Two parallel toothed discs drive each plastic link track of a small robot. This is the one nearer the motor. Datum: the disc's axis.

- The track's hinges are 9.4 mm apart, with barrels 3.6 mm across. One turn must move 16 hinges.
- The teeth enter windows 2.6 mm wide and push on the barrels, in both directions.
- A 15 mm shaft coupling with a flat 6.5 mm from its axis passes through and must turn the disc.
- Three posts, tapped M3, stand on a 13 mm radius, 120 degrees apart. A second disc on their far ends must have its teeth in line.
- Worst load: 83 N on a single tooth, when a track jams at 2 N m.
- The pull must not lift the barrels off the teeth.
- Dusty indoor floors; 4,000 a year.

A flat disc cut by laser from 2 mm 5052-H32 passes the 2.6 mm windows with 0.3 mm to spare on each side. It is then tumbled and anodised.

Sixteen hinges at 9.4 mm give a pitch radius of 24.1 mm. The root circle lies 0.05 mm below the barrels. The teeth taper from 5.6 to 4 mm, so their flanks lean 12 degrees and 83 N lifts a barrel with only 18 N. Tips and gullets are rounded to 1.5 mm. With the whole pull on one tooth, 2 mm above its root, the stress there is 83 x 2 / (2 x 5.6² / 6) = 16 MPa.

The centre hole is D-shaped, with 0.2 mm of play round the coupling, so its flat turns the disc. Just one of the three 3.4 mm post holes stands in line with a tooth gap; put on the same post as its twin in the second disc, it lines up the teeth.

Three windows lighten the disc between a 19 mm radius and a triangular web.

The part in CadQuery (millimetres):

```python
"""Inner disc."""

from math import cos, pi, sin, sqrt
import cadquery as cq

M3_CLEAR = 3.4
PITCH = 9.4
KNUCKLE_R = 1.8
TEETH, DISC_T = 16, 2
PITCH_R = PITCH / 2 / sin(pi / TEETH)
ROOT_R = PITCH_R - KNUCKLE_R - 0.05
TIP_R, TOOTH_ROOT, TOOTH_TIP, TOOTH_R = 25.8, 5.6, 4, 1.5  # flanks of 12 degrees, so that the pull doesn't lift the knuckles out
RIM_R, WEB_R, WEB_FILLET = 19, 11, 1.5  # the three windows lie between the rim and a triangular web
POST_R = 13
COUPLING_D = 15
COUPLING_FLAT = 6.5
KEY_PLAY = 0.2  # round the coupling, in the inner disc


def turned(x, y, angle):
    """The point (x, y), turned about the disc's axis."""
    return (x * cos(angle) - y * sin(angle), x * sin(angle) + y * cos(angle))


def toothed_disc():
    """Teeth, windows and post holes, alike in both discs; a post stands in line with a tooth gap."""
    foot = sqrt(ROOT_R**2 - (TOOTH_ROOT / 2) ** 2)
    step = 2 * pi / TEETH
    outline = cq.Workplane("XY").moveTo(*turned(foot, -TOOTH_ROOT / 2, step / 2))
    for i in range(TEETH):
        angle = (i + 0.5) * step
        outline = (
            outline.lineTo(*turned(TIP_R, -TOOTH_TIP / 2, angle))
            .lineTo(*turned(TIP_R, TOOTH_TIP / 2, angle))
            .lineTo(*turned(foot, TOOTH_ROOT / 2, angle))
            .threePointArc(
                turned(ROOT_R, 0, angle + step / 2),
                turned(foot, -TOOTH_ROOT / 2, angle + step),
            )
        )
    body = outline.close().extrude(DISC_T).edges("|Z").fillet(TOOTH_R)  # tips and gullets
    windows = (
        cq.Workplane("XY")
        .circle(RIM_R)
        .extrude(DISC_T)
        .cut(cq.Workplane("XY").polygon(3, 4 * WEB_R).extrude(DISC_T))
        .edges("|Z")
        .fillet(WEB_FILLET)
    )
    posts = cq.Workplane("XY").polarArray(POST_R, 0, 360, 3).circle(M3_CLEAR / 2).extrude(DISC_T)
    return body.cut(windows).cut(posts)


# a D hole keys the disc on the coupling
key = (
    cq.Workplane("XY")
    .circle(COUPLING_D / 2 + KEY_PLAY)
    .extrude(DISC_T)
    .cut(
        cq.Workplane("XY")
        .box(COUPLING_D, COUPLING_D, DISC_T, centered=(False, True, False))
        .translate((-COUPLING_FLAT - KEY_PLAY - COUPLING_D, 0, 0))
    )
)

result = toothed_disc().cut(key)
```
